Design the end link of a prosthetic thumb. It carries a rubber grip pad and bends as a coupling bar pulls or pushes it.

Datum: the joint pin; y toward the pad side, z toward the tip.

- Joint: a 2 mm pin across a fork with a 13 mm slot; the link turns on two bronze bushes that need 3.2 mm seats. The fork is 17 mm wide outside.
- Coupling bar: 1.5 mm thick, in the middle plane, on a 2 mm pin at y 4.06, z 2.33.
- The link turns through about 60°.
- Load: 18 N briefly on the pad, about 24 mm above the joint, and sideways there until the thumb's clutch slips at 1.4 N m: 25 N with the thumb half open, and 70 N with it bent right in, when the pad is only 20 mm from the swing axis.
- The rubber pad must not peel or slide off.
- Overall no more than 45 mm above the joint and 20 mm wide, as a thumb.
- Sweat, rain, knocks on table edges.
- 100 a year.

Knocks and a narrow joint call for metal, and the link should be light, so it is milled from 6061 and anodised against sweat.

Below, a tongue 12.8 mm wide enters the fork with 0.1 mm a side. Such a wide tongue holds the link well against side loads, with a bush at each face. The bushes are 1.9 mm long and their middles 10.9 mm apart, so 70 N sideways on the pad loads each with about 165 N, or 43 MPa on the 2 mm pin, far below the yield of bronze. A 1.7 mm slit in its middle guides the 1.5 mm bar, and the lever pin crosses the slit, so it is held at both ends.

From 5.6 mm above the pin the link widens to a thumb's shape, 18 mm across, with its top 39.5 mm above the pin. The pad is bonded into an oval seat whose ends rise to the surface, so a metal rim runs over the top and shields the pad's edge there. Along both sides the seat runs out through the surface, and only the bond keeps the pad's edge down. A rib, 5.8 mm wide and 3.5 mm high, stands up from the seat, its crest between 17 and 27 mm above the pin. It keys the pad, so the bond does not take the shear alone.

CAD program (CadQuery, mm):

```python
"""Thumb tip."""

import math
import cadquery as cq

PIN = 2
LEAD_IN = 0.3  # at the mouth of every seat
TONGUE = 5.8
SLIT = 1.7
BUSH_SEAT = 3.2


def polar(radius, angle):
    return radius * math.cos(math.radians(angle)), radius * math.sin(math.radians(angle))


THUMB_LEAN = 46
THUMB_LONG = 60
THUMB_TONGUE = 12.8
THUMB_LEVER = (4.5, 58.7)
THUMB_EYE = 3.1
THUMB_NECK = -5.8
THUMB_TIP_FOOT, THUMB_SLIT_FLOOR = 5.6, 5.3
THUMB_SEAT, THUMB_SEAT_FOOT, THUMB_SEAT_TOP = 1.1, (3.2, 9, 6), (0.7, 37.9, 1.8)  # the pad is an oval inlay: y of its seat in the middle; y, z and radius of both ends
THUMB_KEY = (3.5, 17, 27)  # rib that keys the pad: high, from, to
THUMB_TIP_ROWS = [(-6, 9, -9.4, 10.8, 2.7, 2.5), (6, 9, -9.4, 10.8, 2.7, 2.5), (16, 9, -9.3, 10.2, 2.7, 2.5), (25, 8.5, -8.5, 8.9, 2.5, 2.4), (33, 6.9, -6.4, 7, 2.2, 2.2), (38, 3.8, -3.4, 4, 2, 2), (39.5, 0.8, -0.8, 0.8, 2, 2)]


def bent(point, angle):
    """A point (y, z) after its link has bent toward the palm."""
    c, s = polar(1, angle)
    return point[0] * c + point[1] * s, point[1] * c - point[0] * s


def outline(*corners):
    """A sketch through corners (u, v); (u, v, r) is rounded."""
    points = [c[:2] for c in corners]
    sketch = cq.Sketch().polygon(points + points[:1])
    for u, v, radius in (c for c in corners if len(c) == 3):
        sketch = sketch.reset().vertices(cq.NearestToPointSelector((u, v, 0))).fillet(radius)
    return sketch.reset()


def eased(rows, count):
    """Rows at even steps, on curves through the given ones that never overshoot them."""
    steps = [math.hypot(b[0] - a[0], max(abs(v - u) for u, v in zip(a[1:4], b[1:4]))) for a, b in zip(rows, rows[1:])]
    rates = [[(v - u) / h for u, v in zip(a, b)] for a, b, h in zip(rows, rows[1:], steps)]
    slopes = [rates[0], *([2 * p * q / (p + q) if p * q > 0 else 0 for p, q in zip(a, b)] for a, b in zip(rates, rates[1:])), rates[-1]]
    out = []
    for i in range(count):
        s, k = i * sum(steps) / (count - 1), 0
        while k < len(steps) - 1 and s > steps[k]:
            s, k = s - steps[k], k + 1
        t, h = s / steps[k], steps[k]
        out.append([(1 + 2 * t) * (1 - t) ** 2 * a + t * (1 - t) ** 2 * h * p + t * t * (3 - 2 * t) * b + t * t * (t - 1) * h * q for a, b, p, q in zip(rows[k], rows[k + 1], slopes[k], slopes[k + 1])])
    return out


def section(z, half, back, front, full_back, full_front):
    """A closed outline between an ellipse (fullness 2) and a rounded rectangle."""
    points = []
    for k in range(24):
        c, s = polar(1, 90 + 15 * k)
        full = full_front if s > 0 else full_back
        reach = (abs(c) ** full + abs(s) ** full) ** (-1 / full)
        points.append(cq.Vector(half * reach * c, (back + front + (front - back) * reach * s) / 2, z))
    return cq.Wire.assembleEdges([cq.Edge.makeSpline(points, periodic=True, parameters=list(range(25)))])


def body(rows, count=12):
    return cq.Workplane(obj=cq.Solid.makeLoft([section(*row) for row in eased(rows, count)]))


def seat(point, d, wide):
    """Seat for a pin or bush along x through a (y, z) point, with a lead-in on both sides of a piece so wide."""
    end, neck = wide / 2 + 0.6, wide / 2 - LEAD_IN
    mouth = d / 2 + LEAD_IN + 0.6
    return (
        cq.Workplane("XY", origin=(0, *point))
        .polyline([(-end, 0), (end, 0), (end, mouth), (neck, d / 2), (-neck, d / 2), (-end, mouth)])
        .close()
        .revolve(360, (0, 0, 0), (1, 0, 0))
    )


THUMB_TIP_LEVER = bent((THUMB_LEVER[0], THUMB_LEVER[1] - THUMB_LONG), -THUMB_LEAN)


def thumb_key():
    high, start, end = THUMB_KEY
    rib = outline((THUMB_SEAT - 1, start - 2), (THUMB_SEAT + high, start, 1), (THUMB_SEAT + high, end, 1), (THUMB_SEAT - 1, end + 3))
    return cq.Workplane("YZ").placeSketch(rib).extrude(TONGUE / 2, both=True)


def thumb_pad_room():
    room = outline((20, THUMB_SEAT_TOP[1] + 10), THUMB_SEAT_TOP, (THUMB_SEAT, 20, 30), THUMB_SEAT_FOOT, (20, THUMB_SEAT_FOOT[1]))
    return cq.Workplane("YZ").placeSketch(room).extrude(15, both=True).cut(thumb_key())


def make_thumb_tip():
    below = cq.Workplane("XY").box(40, 40, 20).translate((0, 0, THUMB_TIP_FOOT - 10))
    tongue = (
        cq.Workplane("YZ")
        .placeSketch(outline((THUMB_NECK, 7), (THUMB_NECK, -THUMB_EYE, 3), (2.6, -THUMB_EYE, 3), (7.2, 1.6, 2), (6.6, 7)))
        .extrude(THUMB_TONGUE / 2, both=True)
    )
    slit = cq.Workplane("XY").box(SLIT, 30, 12).translate((0, 0, THUMB_SLIT_FLOOR - 6))
    return (
        body(THUMB_TIP_ROWS, 20)
        .cut(below)
        .union(tongue)
        .cut(slit)
        .cut(thumb_pad_room())
        .cut(seat((0, 0), BUSH_SEAT, THUMB_TONGUE))
        .cut(seat(THUMB_TIP_LEVER, PIN, THUMB_TONGUE))
    )


result = make_thumb_tip()
```
